This plate joins a reach truck's steered drive unit to its suspension; from the steering axis, x runs right, y forwards, and angles start at x. On top sit the traction motor (160 mm pilot, four M12 on 256 from 45°), a steering motor at x 154.5 (60 pilot, three M8 on 124 from 0°), an encoder at y 154.5 (36 pilot, three M5 on 72 from 90°) and a 73 mm spring seat at x -145, y 140; underneath are a 240 mm slewing ring (twelve M8 on 217 from 15°, 8 mm dowels at 120° and 300°) and, from y 130 forwards, two upright cheeks, 20 thick, inner faces at x ±90. The wheel pushes up with 13 kN and drives or brakes with up to 4.5 kN at the ground, 476 below the plate; the unit swings 2° about a shaft 265 ahead and 276 below and must stop against a wall at y 320, and 100 are needed yearly.

Everything on this plate must run true to one axis, and the wheel's push has to reach the cheeks. I laser it from 25 mm S355 and finish the pilots and threads afterwards.

The slewing ring needs a flat face. So the underside is ground 0.3 mm deep up to y 124, just past the ring and short of the cheeks. The ring has no spigot here; two 8 mm dowels centre it on the motor's pilot.

At the cheeks' ends the push's bending is 13 kN x 130 mm = 1.7 kN m. The force at the ground acts 488 mm below the plate's middle and can add 4.5 kN x 488 mm = 2.2 kN m, so together they make 3.9 kN m. The plate is 315 mm wide there, which gives about 120 MPa, roughly a third of the steel's yield strength.

The outline follows what it carries: a lobe on the right for the steering motor and an ear on the left for the spring. The front edge ends at y 309.5, so that its upper corner meets the wall at 2° of swing.

CAD program (CadQuery, mm):

```python
"""Support plate."""

import math
import cadquery as cq

BULK_Y = 560
DRIVE_Y = 240
SLEW_Z = 448
SLEW_W = 28
SUPPORT_T = 25
SLEW_TOP, SLEW_SEAT, SLEW_SEAT_Y = SLEW_Z + SLEW_W, 0.3, 124  # the bearing's seat is ground after welding
SUPPORT_Z = SLEW_TOP - SLEW_SEAT
MOTOR_Z = SUPPORT_Z + SUPPORT_T
SLEW_OUTER = 217
SLEW_SCREWS = 12
SLEW_DOWELS = (SLEW_OUTER, 2, 120)
DOWEL_D = 8
MODULE = 3
RING_TEETH = 88
PINION_TEETH = 15
MESH = MODULE * (RING_TEETH + PINION_TEETH) / 2
MOTOR_PILOT, STEER_PILOT, ENCODER_PILOT = 160, 60, 36
MOTOR_BOLTS = (256, 4, 45)
STEER_BOLTS = (124, 3, 0)
ENCODER_BOLTS = (72, 3, 90)
PIVOT_Z = 200
SWING = 2


def circle_of(d, count, first=0, at=(0, 0)):
    turns = [math.radians(first + 360 * k / count) for k in range(count)]
    return [(at[0] + d / 2 * math.cos(a), at[1] + d / 2 * math.sin(a)) for a in turns]


front = BULK_Y - DRIVE_Y - (MOTOR_Z - PIVOT_Z) * math.sin(math.radians(SWING))  # it meets the bulkhead at full swing
corners = [
    (-150, -62, 40),
    (-62, -150, 40),
    (62, -150, 40),
    (146, -72, 40),
    (234, -66, 50),
    (234, 58, 50),
    (125, 115, 30),
    (125, front, 5),
    (-125, front, 5),
    (-125, 200, 15),
    (-190, 185, 35),
    (-190, 95, 35),
    (-150, 62, 20),
]

plate = cq.Workplane("XY").polyline([(x, y) for x, y, r in corners]).close().extrude(SUPPORT_T)
for x, y, r in corners:
    plate = plate.edges(cq.selectors.NearestToPointSelector((x, y, SUPPORT_T / 2))).fillet(r)

plate = (
    plate.faces(">Z")
    .workplane(origin=(0, 0, 0))
    .pushPoints([(0, 0)])
    .hole(MOTOR_PILOT)
    .pushPoints([(MESH, 0)])
    .hole(STEER_PILOT)
    .pushPoints([(0, MESH)])
    .hole(ENCODER_PILOT)
    .pushPoints(circle_of(*MOTOR_BOLTS))
    .hole(12)
    .pushPoints(circle_of(SLEW_OUTER, SLEW_SCREWS, 15) + circle_of(*STEER_BOLTS, (MESH, 0)))
    .hole(8)
    .pushPoints(circle_of(*ENCODER_BOLTS, (0, MESH)))
    .hole(5)
    .pushPoints(circle_of(*SLEW_DOWELS))  # the dowels centre the slewing bearing on the motor's pilot
    .hole(DOWEL_D)
)

seat = (
    cq.Workplane("XY")
    .box(4 * MESH, 2 * MESH + SLEW_SEAT_Y, SLEW_SEAT, centered=False)
    .translate((-2 * MESH, -2 * MESH, 0))
)

result = plate.cut(seat)
```
